The last bending link of a small robot. It swings ±135° in the forearm's fork and holds the tool flange's reducer. Datum: where bend axis y meets flange axis x, mm.

- Fork: cheeks at y ±29.5, floor at x −80.
- Left: bearing 50 × 62 × 6, outer face y 22.5, with a 5 wide seal outside it. Bend reducer's output: Ø28 face at y 14.5, spigot Ø10, Ø22 circle with six M4 at 80° to 280° in 40° steps from +x, and two Ø4 dowels at ±40°.
- Right: bearing 25 × 37 × 7, outer face y −22.5, with a 4 wide seal outside it.
- Front: flange reducer seats at x 50, body Ø50 × 16, eight M3 on Ø57, at 14° and 42° either side of ±z.
- Two greased mitre gears, up to Ø22, meet at the datum, one from −y, one from +x; grease must be renewable.
- Bend zero: a Ø4 gauge pin along y, centred at x 0, z 34.5, lies in a slot of the left cheek and in one of this link.
- Peaks: 34 N m bend, 16 N m flange. Coolant.
- Needed: 3,000 a year.

Seats on three sides round a common gear room suit a cored casting in A356, gravity die cast, T6 treated, milled, tumbled and painted.

The body is a Ø68 drum, 56 mm wide, so it runs 1.5 mm from each cheek. A nose with two flats keeps that width out to x 50, where the flange reducer bolts on.

A 7 mm wall takes the bend reducer's output. The dowels are pressed into it before the reducer arrives, so no press force reaches the gear. The Ø24 passage to the nose thins the wall to 4.8 mm there, so they go in 4.5 mm and stand 5.5 mm proud. Alone they would carry the peak at 34 / 0.022 = 1,550 N each, or 123 MPa of shear in a 4 mm pin.

From the right a Ø32 bore gives the mitre gears room and lets the output screws in; a Ø24 passage leads to the nose. Bearing seats are bored 0.02 mm under the rings, which are pressed in. One threaded port above admits grease and one below lets the old grease out.

CAD program (build123d, mm):

```python
"""Wrist housing."""

import math
from collections import namedtuple
from functools import cache
from build123d import *

X, Y, Z = Vector(1, 0, 0), Vector(0, 1, 0), Vector(0, 0, 1)
SIDES = {"left": Y, "right": -Y}  # the bend drive is on the left, the flange drive on the right
STOCK = 2
PRINT = 25
DRAFT = math.tan(math.radians(1.5))
FORE_RIM = 36
WRIST_R, WRIST_HALF, NOSE_R, NOSE_X = 34, 28, 33, 50
PORT_PLATE = (27, 26, 13, 37)  # over the wrist's grease port: x, length, width, level of its seat
WRIST_OUTLET_Z = -32.5  # seat of the plug that lets old grease out of the mitre gears' room
NOSE_DIMPLES = (44, 22, 5, 22.5)  # in the wrist's flanks: x, z, diameter, level of their floors
HOME_PIN, HOME_DEPTH, HOME_R = 4, 2, {"S": 78, "L": 66, "U": 48.5, "R": 46, "B": 34.5, "T": 25}
Bolts = namedtuple("Bolts", "circle count size")
PRESS = 0.02
CupSet = namedtuple("CupSet", "ring cup boss")  # width of the circular spline, length of the cup beyond it, diameter of the cup's boss
CUP_SETS = {17: CupSet(6.5, 21.4, 28), 25: CupSet(10, 21.8, 40), 32: CupSet(14, 23.8, 52)}  # the stock rings are 60, 85 and 110 across
Reducer = namedtuple("Reducer", "size ratio flange flange_t bolts body depth out_d out_z out_bolts shaft bore tip lid spigot", defaults=(0, 0))
REDUCERS = {
    "S": Reducer(32, 50, 147, 11, Bolts(132, 12, 5), 115, 32.5, 97, 25, Bolts(72, 12, 5), 54, 36, 43),
    "L": Reducer(32, 80, 115, CUP_SETS[32].ring, Bolts(106, 12, 4), 96, 40.5, 80, -43, Bolts(46, 8, 8), 14, 0, 37, 4, 24),
    "U": Reducer(25, 50, 88, CUP_SETS[25].ring, Bolts(80, 12, 4), 72, 32.5, 60, -35, Bolts(42, 8, 6), 14, 0, 33, 4, 24),
    "R": Reducer(17, 50, 84, 7, Bolts(74, 12, 3), 64, 20, 54, 20, Bolts(43, 12, 3), 32, 19, 55.5),
    "B": Reducer(17, 50, 62, CUP_SETS[17].ring, Bolts(57, 12, 2.5), 52, 19.5, CUP_SETS[17].boss, -21.5, Bolts(22, 6, 4), 8, 0, 18.5, 4, 10),
    "T": Reducer(17, 30, 72, 10, Bolts(57, 8, 3), 50, 16, 44, 22, Bolts(31.5, 6, 3), 8, 0, -42),
}
S_GEAR, L_GEAR, U_GEAR, R_GEAR, B_GEAR, T_GEAR = REDUCERS.values()
T_BOLT_ANGLES = [lobe + turn for lobe in (90, 270) for turn in (-42, -14, 14, 42)]
B_OUTPUT_ANGLES = range(80, 281, 40)  # the heads leave room for the T unit's mitre gear
B_DOWEL_ANGLES = (-40, 40)
B_DOWEL_D = 4
MITRE_FRONT = 8
OUTPUT_WALL = {"S": 10, "L": 8, "U": 7, "R": 6, "B": 7}  # the wall that each output face is bolted to
B_BEARING = (50, 62, 6)
WRIST_BEARING = (25, 37, 7)
WRIST_BEARING_Y = 22.5  # the outer faces of the wrist's two bearings


def facing(at, way, across=None):
    """The plane through a point that looks along way."""
    return Plane(origin=at, z_dir=way, x_dir=across or (Y if abs(Vector(way).X) > 0.5 else X))


def side(y, x=0, z=0):
    """A plane across the arm at y, with the arm's x and z as its own x and y; it looks along -y."""
    return facing((x, y, z), -Y)


def grid(plane, along, across):
    return [plane.from_local_coords((a, b)) for a in along for b in across]


def both(size):
    return -size, size


def polar(radius, degrees):
    return radius * math.cos(math.radians(degrees)), radius * math.sin(math.radians(degrees))


def corners(x0, x1, y0, y1):
    return [(x0, y0), (x1, y0), (x1, y1), (x0, y1)]


def cornered(plane, points, radius=0):
    """A polygon with rounded corners."""
    with BuildSketch() as outline:
        Polygon(*points, align=None)
        if radius:
            fillet(outline.vertices(), radius)
    return plane * outline.face()


def prism(plane, points, height, radius=0):
    return Solid.extrude(cornered(plane, points, radius), plane.z_dir * height)


def lofted(faces, ruled=False):
    return Solid.make_loft([face.outer_wire() for face in faces], ruled)


def turned(points, plane=Plane.XY):
    """A body of revolution about the plane's normal, from (radius, height) points."""
    return plane * Solid.revolve(cornered(Plane.XZ, points), 360, Axis.Z)


def post(plane, diameter, height, taper=0):
    """A round boss that stands on the plane and narrows by taper a side."""
    return turned([(0, 0), (diameter / 2, 0), (diameter / 2 - taper, height), (0, height)], plane)


def barrel(radius, half, x=0, z=0):
    """A drum across the arm, with draft from its middle."""
    return turned([(0, -half), (radius, -half), (radius + half * DRAFT, 0), (radius, half), (0, half)], side(0, x, z))


def cross_bar(x0, x1, z0, z1, half, radius=0):
    """A bar across the arm, with draft from its middle."""
    return lofted([cornered(side(y), corners(x0 - more, x1 + more, z0 - more, z1 + more), radius and radius + more) for y, more in ((-half, 0), (0, 0.8), (half, 0))], ruled=True)


LEAD_IN = 0.5
DRILL_POINT = 140
Cut = namedtuple("Cut", "kind way at size depth cored pitch point", defaults=(0, 0, DRILL_POINT))
PITCH = {2.5: 0.45, 3: 0.5, 4: 0.7, 5: 0.8, 6: 1, 8: 1.25, 10: 1.5}
CLEARANCE = {2.5: 2.9, 3: 3.4, 4: 4.5, 5: 5.5, 6: 6.6, 8: 9, 10: 12}


def point_length(diameter, angle=DRILL_POINT):
    return diameter / 2 / math.tan(math.radians(angle / 2))


def tap_drill(cut):
    """Diameter and depth of the hole under a thread."""
    pitch = cut.pitch or PITCH[cut.size]
    return cut.size - pitch, cut.depth + 3 * pitch


def cutter(cut):
    """What one cut takes away, below the plane z = 0."""
    if cut.kind in ("slot", "track"):
        with BuildSketch() as outline:
            if cut.kind == "slot":
                SlotOverall(max(cut.size), min(cut.size), 90 * (cut.size[1] > cut.size[0]))
            else:
                radius, width, first, arc = cut.size
                SlotArc(Edge.make_circle(radius, start_angle=first, end_angle=first + arc), width)
        return Solid.extrude(outline.face(), -Z * cut.depth)
    if isinstance(cut.size, tuple):
        length, width, radius = cut.size
        return prism(Plane.XY, corners(*both(length / 2), *both(width / 2)), -cut.depth, radius)
    r, depth = cut.size / 2, cut.depth
    mouth = [(r + LEAD_IN, 0), (r, -LEAD_IN)] if cut.kind == "bore" else [(r, 0)]
    if cut.kind == "tap":
        core, deep = tap_drill(cut)
        floor = [(core / 2, -depth), (core / 2, -deep), (0, -deep - point_length(core))]
    else:
        floor = [(0, -depth - point_length(cut.size, cut.point) * (cut.kind in ("drill", "ream")))]
    return turned([(0, 0), *mouth, (r, -depth), *floor])


def machine(cuts):
    """Takes the cuts out of the part that is being built, in their order."""
    for cut in cuts.values():
        tool = cutter(cut)
        with Locations(*(facing(at, cut.way) for at in cut.at)):
            add(tool, clean=False, mode=Mode.SUBTRACT)


def turned_cut(kind, plane, top, floor, size, cored=0):
    """A cut on the plane's own axis, between two levels over it."""
    return Cut(kind, plane.z_dir, [plane.offset(top).origin], size, top - floor, cored)


def home_slot(way, at, along, length, depth=HOME_DEPTH):
    return Cut("slot", way, [at], (length, HOME_PIN) if facing(at, way).x_dir == along else (HOME_PIN, length), depth)


def flatted(radius, half=WRIST_HALF):
    """A disc with two flats, narrow enough to swing into the fork."""
    with BuildSketch() as outline:
        Circle(radius)
        Rectangle(2 * half, 2 * radius + 2, mode=Mode.INTERSECT)
    return outline.face()


@cache
def wrist_skin():
    port_x, port_l, port_w, port_z = PORT_PLATE
    with BuildPart() as skin:
        add(barrel(WRIST_R, WRIST_HALF + STOCK))
        extrude(Plane.YZ * flatted(NOSE_R, WRIST_HALF + STOCK), NOSE_X + STOCK, dir=X)
        add(cross_bar(port_x - port_l / 2, port_x + port_l / 2, NOSE_R - 6, port_z + STOCK, port_w / 2 + 1, 1.5))
    return skin.part


B_OUT_Y = FORE_RIM + B_GEAR.out_z
B_SEAT_Y, WRIST_SEAT_Y = (WRIST_BEARING_Y - size[2] for size in (B_BEARING, WRIST_BEARING))  # shoulders of the two bearings' outer rings
GEAR_ROOM, GEAR_WAY = 32, 24  # bores round the two mitre gears


@cache
def wrist_cores():
    floor, nose_r, step = B_OUT_Y - OUTPUT_WALL["B"] - STOCK, T_GEAR.body / 2 - STOCK, NOSE_X - T_GEAR.depth + 1
    with BuildPart() as room:
        add(post(side(floor), GEAR_ROOM - 2 * STOCK, floor + WRIST_HALF + PRINT))
        add(turned([(0, MITRE_FRONT - 4), (GEAR_WAY / 2 - 5, MITRE_FRONT - 4), (GEAR_WAY / 2, MITRE_FRONT), (GEAR_WAY / 2, step), (nose_r, step),
                    (nose_r, NOSE_X + PRINT), (0, NOSE_X + PRINT)], Plane.YZ))
    return [room.part]


def b_output_holes(plane, angles=B_OUTPUT_ANGLES):
    return [plane.from_local_coords(polar(B_GEAR.out_bolts.circle / 2, angle)) for angle in angles]


WRIST_DRIVE, WRIST_IDLE = facing((0, 0, 0), Y), facing((0, 0, 0), -Y)
PORT_SCREWS = both(PORT_PLATE[1] / 2 - 4)
WRIST_CUTS = {
    **{f"{name} side": Cut("face", way, [X * 9 + way * (WRIST_HALF + STOCK)], (92, 72, 0), STOCK) for name, way in SIDES.items()},
    "drive bearing seat": turned_cut("bore", WRIST_DRIVE, WRIST_HALF, B_SEAT_Y, B_BEARING[1] - PRESS),
    "reducer recess": turned_cut("pocket", WRIST_DRIVE, B_SEAT_Y, B_OUT_Y, B_BEARING[1] - 3),
    "output pilot": turned_cut("bore", WRIST_DRIVE, B_OUT_Y, B_OUT_Y - OUTPUT_WALL["B"] - STOCK - 0.5, B_GEAR.spigot),
    "output holes": Cut("drill", Y, b_output_holes(WRIST_DRIVE.offset(B_OUT_Y)), CLEARANCE[B_GEAR.out_bolts.size], OUTPUT_WALL["B"] + STOCK + 0.5),
    "dowel holes": Cut("ream", Y, b_output_holes(WRIST_DRIVE.offset(B_OUT_Y), B_DOWEL_ANGLES), B_DOWEL_D - PRESS, OUTPUT_WALL["B"] + STOCK + 0.5),
    "gear room": turned_cut("pocket", WRIST_IDLE, WRIST_HALF, OUTPUT_WALL["B"] - B_OUT_Y, GEAR_ROOM, GEAR_ROOM - 2 * STOCK),
    "bearing seat": turned_cut("bore", WRIST_IDLE, WRIST_HALF, WRIST_SEAT_Y, WRIST_BEARING[1] - PRESS, GEAR_ROOM),
    "nose": turned_cut("face", Plane.YZ, NOSE_X + STOCK, NOSE_X, (70, 70, 0)),
    "T reducer bore": turned_cut("bore", Plane.YZ, NOSE_X, NOSE_X - T_GEAR.depth - 1, T_GEAR.body, GEAR_WAY),
    "T flange threads": Cut("tap", X, [(NOSE_X, *polar(T_GEAR.bolts.circle / 2, angle)) for angle in T_BOLT_ANGLES], T_GEAR.bolts.size, 7),
    "port plate seat": Cut("face", Z, [(PORT_PLATE[0], 0, PORT_PLATE[3] + 3)], (PORT_PLATE[1] + 4, 20, 0), 3),
    "port plate threads": Cut("tap", Z, [(PORT_PLATE[0] + x, 0, PORT_PLATE[3]) for x in PORT_SCREWS], 3, 5.5),
    "grease port": Cut("drill", Z, [(PORT_PLATE[0], 0, PORT_PLATE[3])], 3.3, PORT_PLATE[3] - GEAR_WAY / 2 + 1),
    "grease port thread": Cut("tap", Z, [(PORT_PLATE[0], 0, PORT_PLATE[3])], 4, 8),
    "grease outlet seat": Cut("spot", -Z, [Z * (WRIST_OUTLET_Z - 3)], 9, 3),
    "grease outlet": Cut("drill", -Z, [Z * WRIST_OUTLET_Z], 4.2, 1 - WRIST_OUTLET_Z - GEAR_ROOM / 2),
    "grease outlet thread": Cut("tap", -Z, [Z * WRIST_OUTLET_Z], 5, 7),
    "home slot": home_slot(Z, (0, WRIST_HALF - 2, HOME_R["B"] + HOME_PIN / 2), Y, 12, HOME_PIN),
    **{f"{name} dimples": Cut("spot", way, grid(facing(way * WRIST_HALF, way), NOSE_DIMPLES[:1], both(NOSE_DIMPLES[1])), NOSE_DIMPLES[2], WRIST_HALF - NOSE_DIMPLES[3])
       for name, way in SIDES.items()},
}
blank = wrist_skin()
cuts = WRIST_CUTS
cores = wrist_cores()

with BuildPart() as piece:
    add(blank)
    for core in cores:
        add(core, mode=Mode.SUBTRACT)
    machine(cuts)

result = piece.part
```
